- Holds the free end of a scrubbing roller. Cleaners must be able to take it off by hand, with the cover removed, to change the roller.
- Datum: roller's axis at the end face of its housing; x inward, y rear, z up.
- Two headed pins stand fixed in the housing at (y −47.5, z 23) and (49.5, 6.5): 5 mm shanks, 6 mm long under 9 mm heads.
- The roller's stub axle screws in on the axis, thread M14 x 1, and is set in thread locker; its head is knurled.
- The cover has a 6.8 mm peg at (−46, −15.5). It is drawn on by an M5 stud that this part carries at (−22, 7).
- A squeegee's end lies behind y 36 and reaches up to z −7.
- Load: 24 N upward at the axle. Always wet, with detergent.
- Yearly need: 2,000.

The two headed pins allow a bayonet. Each gets a keyhole: a 5.3 mm slot that ends in a 9.6 mm hole for the head, 9° further round the roller's axis. The plate is twisted by the axle's knurled head and pulls straight off.

It is 5 mm aluminium, laser cut, drilled, tapped, tumbled and anodised for the wet. The pins' shanks are 6 mm long, so the plate has 1 mm of play and twists freely. When the cover is drawn on by the stud, the plate is pulled against the heads and the play is gone. The cover's peg enters a 7 mm hole and keeps the plate from turning back.

The outline reaches round both pins. Behind the roller its lower edge steps up to z 0, which leaves 7 mm over the squeegee's end. But the twist that frees the plate drops its rear corner: if the edge ran on level, the corner would sink to z −8.4 and catch on the squeegee's end by 1.4 mm. So the edge slopes up from z 0 at y 38 to z 3.2 at y 58.5: twisted, it clears by 1 mm, with 2 mm of metal left under the pin's slot.

The part in build123d (millimetres):

```python
"""Idler plate. With the cover off, it twists free by the axle's knurled head, and the roller follows it out.

The brief's datum lies at x -198, y -90, z 52 here; the axes point the same ways.
"""

import math
from build123d import *

UP = (0, 0, 1)
LEFT = (1, 0, 0)
RIGHT = (-1, 0, 0)
REAR = (0, 1, 0)
CAP_Y = -112
CAP_Z = 59
COVER_POSTS = ((-136, 36.5), (-53, 65))  # y, z; the cover's peg stands at the first
ROLLER_Y = -90
ROLLER_Z = 52
HOUSING_HALF = 198
SCREW_PORTS = ((-137.5, 75), (-40.5, 58.5))
PLATE_T = 5
IDLER_THREAD = 14
BAYONET_D, BAYONET_L, BAYONET_HEAD, BAYONET_TURN = 5, 6, (9, 4), 9  # the idler plate twists on under the heads of two shoulder screws, with 1 to spare
IDLER_X = HOUSING_HALF + BAYONET_L  # its outer face, once the stud has drawn it against them


def at(origin, z=UP, x=None):
    """A place whose z axis points the given way."""
    return Plane(origin, x_dir=x or (REAR if abs(Vector(z).normalized().X) > 0.9 else LEFT), z_dir=z).location


def symmetric(*points):
    """An outline from its half at +x."""
    return [*points, *[(-x, *rest) for x, *rest in points[::-1]]]


def rectangle(w, h, r):
    return symmetric((w / 2, -h / 2, r), (w / 2, h / 2, r))


def outline(points):
    """A flat face from corners (x, y) or (x, y, radius)."""
    corners, edges = [], []
    for before, (x, y, *r), after in zip([points[-1], *points], points, [*points[1:], points[0]]):
        p = Vector(x, y)
        a, b = (Vector(*before[:2]) - p).normalized(), (Vector(*after[:2]) - p).normalized()
        half = math.radians(a.get_angle(b)) / 2
        corners.append((p + a * (r[0] / math.tan(half)), p + (a + b).normalized() * (r[0] / math.sin(half) - r[0]), p + b * (r[0] / math.tan(half))) if r and r[0] > 0 else (p,))
    for corner, following in zip(corners, [*corners[1:], corners[0]]):
        if len(corner) == 3:
            edges.append(Edge.make_three_point_arc(*corner))
        if (following[0] - corner[-1]).length > 1e-6:
            edges.append(Edge.make_line(corner[-1], following[0]))
    return Face(Wire(edges))


def level(on, z):
    """A plane or a place, moved so far along its z axis."""
    return (on.location if isinstance(on, Plane) else on) * Pos(0, 0, z)


def prism(points, z0, z1, on=Plane.XY):
    way = level(on, z1).position - level(on, z0).position
    return extrude(level(on, z0) * outline(points), amount=way.length, dir=way.normalized(), mode=Mode.PRIVATE).solid()


def rod(d, z0, z1, on=Location(), draft=0):
    """A cylinder from z0 to z1 of a place; with draft it narrows toward z1."""
    base = Plane((0, 0, z0), z_dir=(0, 0, z1 - z0))
    return on * (Solid.make_cone(d / 2, d / 2 - draft * abs(z1 - z0), abs(z1 - z0), base) if draft else Solid.make_cylinder(d / 2, abs(z1 - z0), base))


def stadium(size, z0, z1, on=Plane.XY):
    return prism(rectangle(*size, size[1] / 2), z0, z1, on)


def cut(*solids):
    add(list(solids), mode=Mode.SUBTRACT)


def holes(places, d, z0=1, z1=-12):
    """Holes along the z axis of each place."""
    cut(*[rod(d, z0, z1, place) for place in places])


def sideways(side, x, points):
    """Places on a face at x that looks to that side, from (y, z) points."""
    return [at((side * x, y, z), (side, 0, 0)) for y, z in points]


IDLER_PLACE, BAYONET_PLACES = at((-IDLER_X, ROLLER_Y, ROLLER_Z), RIGHT), sideways(-1, HOUSING_HALF, SCREW_PORTS)


def keyhole(screw):
    """A slot from a bayonet screw's shoulder to a hole that passes its head, one twist further round the roller's axis."""
    home = Pos(0, ROLLER_Y, ROLLER_Z)
    seat, entry = screw.position, (home * Rot(BAYONET_TURN, 0, 0) * home.inverse() * screw).position
    w, slot = BAYONET_D + 0.3, at((seat + entry) / 2, RIGHT, entry - seat)
    return [stadium(((entry - seat).length + w, w), 0, BAYONET_L + 1, slot), rod(BAYONET_HEAD[0] + 0.6, 0, BAYONET_L + 1, at(entry, RIGHT))]


# Behind the roller the lower edge slopes up, so that the twisted plate clears the squeegee's end
shape = [(-144, 28, 6), (-64, 28, 5), (-58, 52, 3), (-52, 52), (-31.5, 55.2, 5), (-31.5, 72, 8), (-112, 99, 30), (-137, 89, 8), (-151, 70, 10)]
with BuildPart() as plate:
    add(prism(shape, -IDLER_X, PLATE_T - IDLER_X, Plane.YZ))
    cut(*[solid for screw in BAYONET_PLACES for solid in keyhole(screw)])
    holes([IDLER_PLACE], IDLER_THREAD)
    holes(sideways(-1, IDLER_X, COVER_POSTS[:1]), 7)
    holes(sideways(-1, IDLER_X, [(CAP_Y, CAP_Z)]), 5)  # for the clinch stud that draws the cover on

result = plate.part
```
